- A spacer in the undriven side of a robot arm's joints; three a year.
- It stands on the outer face of a fixed plate. Take that face as zero.
- At 10.9 mm lies the inner ring of a flanged ball bearing, 3 x 8 x 4. The ring is 5.7 mm outside, and the bearing's turning outer ring begins at 5.8.
- An M3 screw runs through bearing, spacer and plate, and clamps them with about 1 kN.
- The bearing sits in a moving plate, whose near face is at 12 mm.
- Radial load on the joint: about 20 N with shocks.
- Cables pass beside it and rub on it.

The post has one task that matters: it must press on the bearing's inner ring and leave the outer one free. Its end is therefore a nose of 5 mm diameter, inside the ring's 5.7, and 1 mm long. A 45° cone behind it widens to 8 mm, which gives a steady foot on the plate.

The length of 10.9 mm comes straight from the two faces.

The bore is 3.1 mm, close on the M3 screw, so that the post sits nearly central. The nose then has π/4 x (5² - 3.1²) = 12 mm² of area, and 1 kN of clamping gives 83 MPa. 6061-T6 carries that with ease, so steel isn't needed.

It is round throughout, so it is turned and drilled in the bar, parted off and faced. The cables meet a smooth cylinder, and the foot's edge is broken by 0.3 mm.

CAD program (CadQuery, mm):

```python
"""Idler post."""

import cadquery as cq

SHEET = 2  # all aluminium panels and arm plates
EDGE_BREAK = 0.3
SERVO = dict(ear_t=2.5, horn_top=16.5)
INNER_HALF = 23  # between the plates of turret and forearm
SERVO_SEAT = INNER_HALF - SERVO["ear_t"]
OUTER_HALF = SERVO_SEAT + SERVO["horn_top"]  # between the plates of upper arm and hand
SPACER_D = 8
IDLER_W = 4
IDLER_FLANGE_T = 0.9
IDLER_NOSE = 5
IDLER_POST_BORE = 3.1
IDLER_POST_L = OUTER_HALF + SHEET + IDLER_FLANGE_T - IDLER_W - INNER_HALF - SHEET

post = (
    cq.Workplane("XZ")  # its nose bears on the inner ring only
    .polyline([
        (0, 0),
        (SPACER_D / 2 - EDGE_BREAK, 0),
        (SPACER_D / 2, EDGE_BREAK),
        (SPACER_D / 2, IDLER_POST_L - 1 - (SPACER_D - IDLER_NOSE) / 2),
        (IDLER_NOSE / 2, IDLER_POST_L - 1),
        (IDLER_NOSE / 2, IDLER_POST_L),
        (0, IDLER_POST_L),
    ])
    .close()
    .revolve(360, (0, 0), (0, 1))
    .faces(">Z")
    .workplane(origin=(0, 0, IDLER_POST_L))
    .hole(IDLER_POST_BORE)
)

result = post
```
